Each side of a serving robot has a short light bar low in its black trim. The trim's wall is 3 mm thick, with a round-ended slot 84.8 x 5.1 mm. Measured from the slot's centre, the wall is flattest 20 mm toward the front; its face falls inward by about 2 mm at the slot's rear end and by 0.2 mm at the front end. The right slot is the left one's mirror image. Behind it sits a blue LED strip, 83 mm long, 4 mm high and 1.6 mm thick, which needs a face to stick to. Shoes and mops knock against the bar. 6,000 are needed a year, and one tool should serve both sides.

One shape can fit two mirrored slots if it is the same above and below its middle: turned over, the left bar becomes the right one. So I keep the section plain and symmetrical, with no step or lip at top or bottom.

The bar is moulded in polycarbonate, which passes the light and stands up to kicks. It is 84 x 5 mm with round ends, which leaves 0.4 mm at each end and 0.05 mm above and below for bonding. It is 3 mm thick, like the wall, so it lies flush outside and gives the LED strip a smooth back.

Both long faces follow the trim's curve; a straight bar from end to end would lie about 1 mm too deep in the middle. The mould parts at half height, and the gate sits at one end, away from the lit face.

The model, in CadQuery:

```python
"""Trim light guide, drawn in its place in the left trim.

The origin lies on the floor under the middle of the robot's base; x runs to the robot's left, -y to its front and z up.
The slot's centre is at y = 20, z = 97.
"""

import math
import cadquery as cq

BASE_A, BASE_B, BASE_N = 186, 228, 2.7  # half width, half length and fullness of the oval
NOSE_N = 2.55
TRIM_LIGHT, TRIM_LIGHT_Y, TRIM_LIGHT_Z, TRIM_LIGHT_INSETS = (84, 5), 20, 97, (0.5, 3.5)  # light bar in each black trim


def oval(a, b, n, front=None, count=24):
    """Points of the left half of a full oval, front to rear; front: (b, n) if that half differs."""
    points = []
    for k in range(count + 1):
        across, along = math.sin(math.pi * k / count), -math.cos(math.pi * k / count)
        length, power = front if front and along < 0 else (b, n)
        r = (abs(across) ** power + abs(along) ** power) ** (-1 / power)
        points.append((a * r * across * (0 < k < count), length * r * along))
    return points


def base_half(inset):
    """The left half of the base's oval, as a solid at the height of the trim light."""
    points = oval(BASE_A - inset, BASE_B - inset, BASE_N, (BASE_B - inset, NOSE_N))
    tangents = [(points[1][0], 0), (-points[-2][0], 0)]
    return (
        cq.Workplane("XY", origin=(0, 0, TRIM_LIGHT_Z - 5))
        .spline(points, tangents=tangents, parameters=list(range(len(points))), scale=False)
        .close()
        .extrude(10)
    )


def trim_slot(size, start=175, end=200):
    return (
        cq.Workplane("YZ", origin=(start, 0, 0))
        .center(TRIM_LIGHT_Y, TRIM_LIGHT_Z)
        .slot2D(*size)
        .extrude(end - start)
    )


def trim_band(outer, inner, size):
    """A bar that follows the base's oval in the left trim's slot."""
    return trim_slot(size).intersect(base_half(outer)).cut(base_half(inner))


result = trim_band(*TRIM_LIGHT_INSETS, TRIM_LIGHT)
```
